- Job: a lit ear on each side of a toy robot's head. It spreads the light of one LED and closes the hole in the head.
- Datum: distances run outward along the ear's axis from the head's middle plane.
- Two head shells meet on a plane through this axis. Their round opening is 37.3 mm across, from 53.5 mm outward. Behind it the shells' inner face has a radius of 19.6 mm at 54 mm.
- A rib inside the shells, from 17.5 mm radius outward, has its front at about 52 mm. At the seam it is notched 3.3 mm wide, above and below.
- LED: 5 mm, 8.6 mm long, with a base 5.8 mm across and 1 mm thick whose back is at 57.2 mm.
- A child may pull on it with 90 N, or twist it.
- 400,000 a year.

Light and knocks both point to clear polycarbonate, injection moulded as a cup that opens straight off its core. Its rim is a flange from 52.5 to 54 mm, up to 20 mm in radius. That is wider than the opening, so the ear is trapped when the shells close and needs no screw or glue. A 90 N pull over the flange's root, about 174 mm², is only 0.5 MPa.

Two keys, 3 mm wide and 2.2 mm long, drop into the notches at the seam and stop the ear from turning. The outside steps in at 59.5 mm and ends at 67.5 mm. The cup's walls are about 1.5 mm. A tube in the middle, just over 5 mm inside, starts at 58.2 mm, so the LED's base stops on its end and the LED's nose lies 0.2 mm short of the front wall. The tube is loose on the LED, so a drop of glue keeps it from sliding back out.

CAD program (CadQuery, mm):

```python
"""Ear lens. About z, at its distances from the head's middle; a tube in the cup holds the LED, and two keys keep it from turning."""

import cadquery as cq

WALL = 2.0
HEAD_R = 39.5
HEAD_HALF = 57
HEAD_END_R = 20
HEAD_FULL = 0.38
EAR_TIP, EAR_R, EAR_STEP, EAR_CUP_R, EAR_TIP_R, EAR_WALL = 67.5, 18.5, 59.5, 17.2, 15, 1.5
EAR_FLANGE, EAR_FLANGE_T, EAR_LED = 52.5, 1.5, 57.2
EAR_KEY_R, EAR_KEY_W, EAR_KEY_L = (17.1, 19.6), 3, 2.2


def head_line(t, wall=0.0):
    """The head's profile from ear (t = 0) to ear (t = 1), a Bezier curve, as x and radius."""
    middle, end = HEAD_R - wall, HEAD_END_R - 1.27 * wall
    top = middle + (middle - end) / 3
    a, b, c, d = (1 - t) ** 3, 3 * t * (1 - t) ** 2, 3 * t**2 * (1 - t), t**3
    return HEAD_HALF * (a + HEAD_FULL * (b - c) - d), end * (a + d) + top * (b + c)


def head_radius(x, wall=WALL):
    low, high = 0.0, 1.0
    for _ in range(50):  # x falls steadily along the curve
        t = (low + high) / 2
        if head_line(t, wall)[0] > x:
            low = t
        else:
            high = t
    return head_line(low, wall)[1]


x0, x1, inner = EAR_FLANGE, EAR_FLANGE + EAR_FLANGE_T, EAR_TIP - EAR_WALL
rim = head_radius(x1) - 0.2
ear = (
    cq.Workplane("XZ")
    .polyline([
        (0, EAR_TIP), (EAR_TIP_R, EAR_TIP), (EAR_CUP_R, EAR_STEP), (EAR_R - 0.15, EAR_STEP), (EAR_R, x1), (rim, x1), (rim + 0.6, x0),
        (EAR_R - EAR_WALL, x0),
        (EAR_R - EAR_WALL - 0.1, EAR_STEP - EAR_WALL), (EAR_CUP_R - 1.2, EAR_STEP - EAR_WALL), (EAR_TIP_R - 1.2, inner), (3.8, inner),
        (3.7, EAR_LED + 1), (2.62, EAR_LED + 1), (2.53, inner), (0, inner),
    ])
    .close()
    .revolve(360, (0, 0, 0), (0, 1, 0))
)
ear = ear.edges("%CIRCLE").edges(">Z").fillet(2.5)
ear = ear.edges("%CIRCLE").filter(lambda e: abs(e.radius() - EAR_TIP_R + 1.2) < 0.01).fillet(1)

key_middle = sum(EAR_KEY_R) / 2
keys = (
    cq.Workplane("XY", origin=(0, 0, x0))
    .pushPoints([(key_middle, 0), (-key_middle, 0)])
    .rect(EAR_KEY_R[1] - EAR_KEY_R[0], EAR_KEY_W)
    .extrude(-EAR_KEY_L, taper=2)
)

result = ear.union(keys)
```
